Up to three ground wires end in a meter box, each as thick as 1/0 AWG (9.5 mm), copper or aluminium. This part clamps them to the neutral bar.

It lies on the bar's front face, held by one M6 screw with a 14 mm washer. A peg in the bar, 6 mm across and 2.5 mm high, stands 22 mm to the right of that screw. The wires come up from below, and each is pressed by its own M10 x 1 screw from the front.

Neighbours limit the width: another clamp's side is 26.5 mm left of the M6 screw, and a second screw's washer begins 50 mm to its right. Wires may be added years later, one at a time, without loosening the others. 15,000 a year.

Each wire needs its own hole and screw, so I put three bores of 10.5 mm side by side, 18.7 mm apart. That leaves 8.2 mm of metal between them and 3 mm outside, in a piece 54 mm wide. It stays 10 mm clear of the clamp on the left and 12 mm clear of the washer on the right.

The section is the same all along: a 4 mm tang and a body 16 mm deep and 22 high. An extrusion in 6061-T6 gives that directly; it is sawn, drilled, tapped and tinned, since the wires may be copper or aluminium.

The body's height leaves about 7 mm of thread in front of each bore. It starts 13 mm below the M6 screw, so the 14 mm washer lies flat with 6 mm to spare.

Two 6.6 mm holes in the tang take the screw and the peg. The peg stops the part from turning when a wire is tightened.

CAD program (CadQuery, mm):

```python
"""Ground lug.

Drawn as seen from the front: x to the right, y up, z out from the bar's front face.
The origin is midway between the M6 screw and the peg, 11 mm to the right of the screw.
GROUND_SCREW_X and GROUND_PEG_X are measured from the middle of the meter box.
"""

import cadquery as cq

GROUND_SCREW_X = -37
GROUND_PEG_X = -15
GROUND_X = (GROUND_SCREW_X + GROUND_PEG_X) / 2
GROUND = dict(width=54, tang=4, top=9, body=(-13, -29), height=22, ports=[-18.7, 0, 18.7], port_d=10.5, port_z=9.5, screw=10, tapped=12)  # to 1/0 AWG
GROUND_HOLES = [(x - GROUND_X, 0) for x in (GROUND_SCREW_X, GROUND_PEG_X)]


def lug_section(size):
    """The points of the extruded section, in y-z."""
    (near, far), top, tang, height = size["body"], size["top"], size["tang"], size["height"]
    return [(far, 0), (top, 0), (top, tang), (near, tang), (near, height), (far, height)]


def lug(size, holes):
    near, far = size["body"]
    return (
        cq.Workplane("YZ")
        .polyline(lug_section(size))
        .close()
        .extrude(size["width"] / 2, both=True)
        .edges("|X")
        .fillet(0.6)
        # mounting holes through the tang
        .copyWorkplane(cq.Workplane("XY", origin=(0, 0, size["tang"])))
        .pushPoints(holes)
        .hole(6.6)
        # wire ports
        .copyWorkplane(cq.Workplane("XZ", origin=(0, far, 0)))
        .pushPoints([(x, size["port_z"]) for x in size["ports"]])
        .hole(size["port_d"], 17)
        # clamping screws, which open into the ports
        .copyWorkplane(cq.Workplane("XY", origin=(0, (near + far) / 2, size["height"])))
        .pushPoints([(x, 0) for x in size["ports"]])
        .hole(size["screw"], size["tapped"])
    )


result = lug(GROUND, GROUND_HOLES)
```
